- Guards a small sensor board on a robot against knocks and dropped tools, while the board and its plug stay in view for checking.
- Rests on four posts, each 6.5 mm across, with their tops in one plane, 18.7 mm from the centre at 0°, 90°, 180° and 270°.
- An M3 button-head screw, head 5.7 mm across, passes down through each post and clamps the stack.
- Between the posts stands a round plastic cup, 29 mm outside, open at the top, that ends 0.3 mm below the post tops. It must carry no load.
- Load: a hand's push. Indoors.
- Eight needed a year.

A flat plate does the whole job, so it is cut by laser and deburred, without bends or threads. I use 2 mm 6061: it stays flat across posts 26 mm apart, and doesn't sag onto the cup, which is only 0.3 mm below.

The outline is a band drawn round four ears of 4 mm radius, one on each post. That covers the posts and the screw heads with little to spare, and leaves no corner to catch a sleeve or cable. The holes are 3.4 mm, free for M3.

For the view, the middle is opened to 27 mm across, and one bar 2.5 mm wide stays across it. The bar keeps a large tool off the board; small things can still fall in, which I accept for the sake of the view. The ring round the openings is nowhere narrower than 3.5 mm, and the inner corners have a radius of 1.5 mm.

The model, in FreeCAD:

```python
"""Encoder cap."""

import math
import FreeCAD as App
import Part
from FreeCAD import Vector

CLEAR = {3: 3.4, 4: 4.5, 5: 5.5, 6: 6.6}


def polar(r, angle, about=(0, 0)):
    return about[0] + r * math.cos(math.radians(angle)), about[1] + r * math.sin(math.radians(angle))


ENCODER_R = 18.7
ENCODER_EAR_R = 4
ENCODER_CAP_T = 2
HOUSING_D = 29
ENCODER_POSTS = [polar(ENCODER_R, a) for a in range(0, 360, 90)]


def upright(shape):
    """The vertical edges of a plate as thick as the cap."""
    return [e for e in shape.Edges if abs(e.CenterOfMass.z - ENCODER_CAP_T / 2) < 1e-6]


def holes(points, d):
    return [Part.makeCylinder(d / 2, ENCODER_CAP_T, Vector(*p, 0)) for p in points]


def encoder_outline():
    """A square plate with a post at the centre of each rounded corner."""
    side = ENCODER_R * math.sqrt(2) + 2 * ENCODER_EAR_R
    plate = Part.makeBox(side, side, ENCODER_CAP_T, Vector(-side / 2, -side / 2, 0))
    plate = plate.makeFillet(ENCODER_EAR_R, upright(plate))
    return plate.rotated(Vector(0, 0, 0), Vector(0, 0, 1), 45)


# The cylinder's seam is turned to +y, where the bar removes it
windows = Part.makeCylinder(HOUSING_D / 2 - 1, ENCODER_CAP_T).rotated(Vector(0, 0, 0), Vector(0, 0, 1), 90)
windows = windows.cut(Part.makeBox(2.5, HOUSING_D, ENCODER_CAP_T, Vector(-2.5 / 2, -HOUSING_D / 2, 0)))
windows = [w.makeFillet(1.5, upright(w)) for w in windows.Solids]

cap = encoder_outline().cut([*windows, *holes(ENCODER_POSTS, CLEAR[3])])

result = cap.removeSplitter()
Part.show(result)
```
